- Six sliding bolts hold down the lid of a steam vessel. Each takes 5 kN across its axis at full pressure, and the vessel is also tested at 1.5 times that.
- Datum: the lid's centre, measured outward along the bolt.
- Guide on the lid: brass, 16 mm bore, from 128 to 204 mm. A 6.2 mm slot in its top, from the inner end to 154 mm, lets the cross pin through.
- Catch on the rim: plate from 209 to 221 mm with a 17 mm eye, its centre 0.25 mm below the bore's.
- A 6 mm cross pin, pressed in, drives the bolt. It stands at 150 mm locked and 134 mm unlocked.
- Unlocked, the bolt must clear the catch by 2 mm. Locked, it must enter by 10 mm.
- It must still find the eye with the lid 2 mm too high.
- Hot, damp air up to 135 °C; high-temperature grease; several cycles a day.
- 2,400 a year.

The bolt bridges 5 mm from guide to catch and slides every cycle, so it needs strength and a hard surface without rust. I turn it from 17-4PH, harden it and grind the shank to 15.9 mm, which runs freely in the 16 mm bore.

It is 84 mm long. Locked, it reaches 222 mm, right through the catch; drawn back 16 mm, it ends at 206 and clears the catch by 3 mm.

The last 6 mm taper to 12 mm diameter. That lets the nose enter with the lid about 2.2 mm high and draw it down. The full diameter then bears over 7 mm of the catch, centred 8.5 mm from the guide: 5,000 × 8.5 / 395 = 108 MPa, or 162 MPa in the test, far below the yield of the hardened steel.

The 6 mm cross hole lies 12 mm from the tail, deep in the guide and away from the worst bending. It is reamed before hardening.

CAD program (FreeCAD, mm):

```python
"""Lock bolt. The origin is the centre of its tail, and z runs to the nose; locked, the tail stands BOLT_TAIL from the lid's centre."""

import FreeCAD as App
import Part
from FreeCAD import Vector

BOLT_D = 16
BOLT_L = 84
BOLT_TAIL = 138
PIN_R = 150
Z = Vector(0, 0, 1)


def rod(d, start, end):
    """A cylinder between two points, or two heights on the z axis."""
    a, b = (Z * p if isinstance(p, (int, float)) else Vector(*p) for p in (start, end))
    return Part.makeCylinder(d / 2, (b - a).Length, a, b - a)


def turned(*profile):
    points = [Vector(x, 0, z) for x, z in profile]
    section = Part.Face(Part.makePolygon(points + points[:1]))
    return section.revolve(Vector(0, 0, 0), Z, 360)


BOLT = [(0, 0), (7.4, 0), (BOLT_D / 2 - 0.05, 0.55), (BOLT_D / 2 - 0.05, BOLT_L - 6), (6, BOLT_L), (0, BOLT_L)]  # the nose draws down a lid that is not quite shut

part = turned(*BOLT)
part = part.cut(rod(6, (0, -10, PIN_R - BOLT_TAIL), (0, 10, PIN_R - BOLT_TAIL)))

result = part
Part.show(result)
```
